- Carries one motor of a 5-inch quadcopter. Pupils break these in crashes and fit spares at the field.
- Datum: the middle of the craft, x outward along the arm.
- Two flat plates, 6 mm apart, grip it out to x = 37. M3 screws cross them at x = 10.8 and 30.2, y = 0.
- Neighbouring arms reach up to two lines through the datum, at −38° and +52° to x. In two of the four places these are mirrored.
- Posts leave 8.5 mm on one side of the centre line at x = 28.
- Motor axis at x = 108: 28 mm can, M3 holes 16 to 19 mm apart across the axis, at 45° to x. A 6 mm shaft clip projects below.
- Load: 16 N upward at the motor.
- Limit 20 g. 3,200 a year; a low price matters more than crash strength.

Price decides the material: phenolic laminate, routed from 6 mm sheet that fills the gap between the plates. No mould has to be paid for.

The root ends in a right-angled point whose faces stop 0.05 mm short of the two given lines, so neighbours butt within 0.1 mm. The outline is the same on both faces, and so are the 0.3 mm lead-ins of the 3.2 mm screw holes. Turned over, the part fits the mirrored places.

The root is 16 mm wide, because the outer screw hole takes 3.2 mm out of it just where the moment is high: 16 N × 77.8 mm on 68 mm³ gives 18 MPa, against about 120 MPa for the sheet. From x = 27 it narrows to a 12 mm shank through long radii.

The pad is 29 mm wide to back the motor. Four slots cover both hole spacings, and a 6.5 mm hole clears the clip. The arm weighs 11.8 cm³ × 1.4 = 16.5 g.

The model, in CadQuery:

```python
"""Arm."""

import math
import cadquery as cq

WHEELBASE = 216
ARM_ANGLE = 38  # from the cross axis
MOTOR_AT = WHEELBASE / 2
CLAMP_AT = (10.8, 30.2)  # inner and outer clamp screw, along the arm
CLEAR_D = 3.2  # ISO 273, fine
LEAD_IN = 0.3  # at the mouths that a clamp screw enters
ARM_T = 6
ARM_W = 12
ARM_CHAMFER = 0.7
ROOT_W = 16  # carried on under the plates
ROOT_END, SHANK_START, SHANK_END = 27, 41, 87.5  # along the arm
ROOT_GAP = 0.1  # neighbouring roots butt within this, finished from the same zero as their holes
ROOT_BLEND, SHANK_BLEND, PAD_BLEND = 20, 100, 25
PAD_W = 29
PAD_BACK, PAD_FRONT, PAD_TIP = 9, 10, 22  # from the motor axis
CORNER_R = 2
SHAFT_HOLE = 6.5
MOTOR_HOLES = (16, 19)  # motor base standards 16 x 16 and 16 x 19, M3, across the axis


def turned(x, y, angle):
    c, s = math.cos(math.radians(angle)), math.sin(math.radians(angle))
    return x * c - y * s, x * s + y * c


ROOT_HOLES = [(along, 0) for along in CLAMP_AT]
MOTOR_SLOT = ((MOTOR_HOLES[1] - MOTOR_HOLES[0]) / 2 + CLEAR_D, CLEAR_D)


def rounded_plate(corners, thickness):
    """A polygonal plate with each corner rounded to its own radius."""
    plate = cq.Workplane("XY").polyline([(x, y) for x, y, _ in corners]).close().extrude(thickness)
    for x, y, r in corners:
        plate = plate.edges(cq.selectors.NearestToPointSelector((x, y, thickness / 2))).fillet(r)
    return plate


def arm_corners():
    """Along +x from the middle of the frame. The root's two faces butt against its neighbours', and its two screws locate it."""
    point = turned(ROOT_GAP / 2, ROOT_GAP / 2, -ARM_ANGLE)
    slope = math.tan(math.radians(ARM_ANGLE))
    edge = [(ROOT_END, ROOT_W / 2, ROOT_BLEND), (SHANK_START, ARM_W / 2, SHANK_BLEND), (SHANK_END, ARM_W / 2, PAD_BLEND),
            (MOTOR_AT - PAD_BACK, PAD_W / 2, CORNER_R), (MOTOR_AT + PAD_FRONT, PAD_W / 2, CORNER_R)]
    return [(*point, CORNER_R), (point[0] + (ROOT_W / 2 + point[1]) / slope, -ROOT_W / 2, CORNER_R),
            *[(x, -y, r) for x, y, r in edge], (MOTOR_AT + PAD_TIP, 0, CORNER_R), *reversed(edge),
            (point[0] + (ROOT_W / 2 - point[1]) * slope, ROOT_W / 2, CORNER_R)]


arm = (
    rounded_plate(arm_corners(), ARM_T)
    .faces(">Z").workplane(origin=(MOTOR_AT, 0, 0))
    .hole(SHAFT_HOLE)
    .faces("|Z").edges().chamfer(ARM_CHAMFER)
    .faces(">Z").workplane(origin=(MOTOR_AT, 0, 0))
    .polarArray(sum(MOTOR_HOLES) / 4, 45, 360, 4)
    .slot2D(*MOTOR_SLOT)
    .cutThruAll()
)

# An arm lies either way up, so both faces have the lead-in
for face in (">Z", "<Z"):
    arm = (
        arm.faces(face).workplane(origin=(0, 0, 0))
        .pushPoints(ROOT_HOLES)
        .cskHole(CLEAR_D, CLEAR_D + 2 * LEAD_IN, 90)
    )

result = arm
```
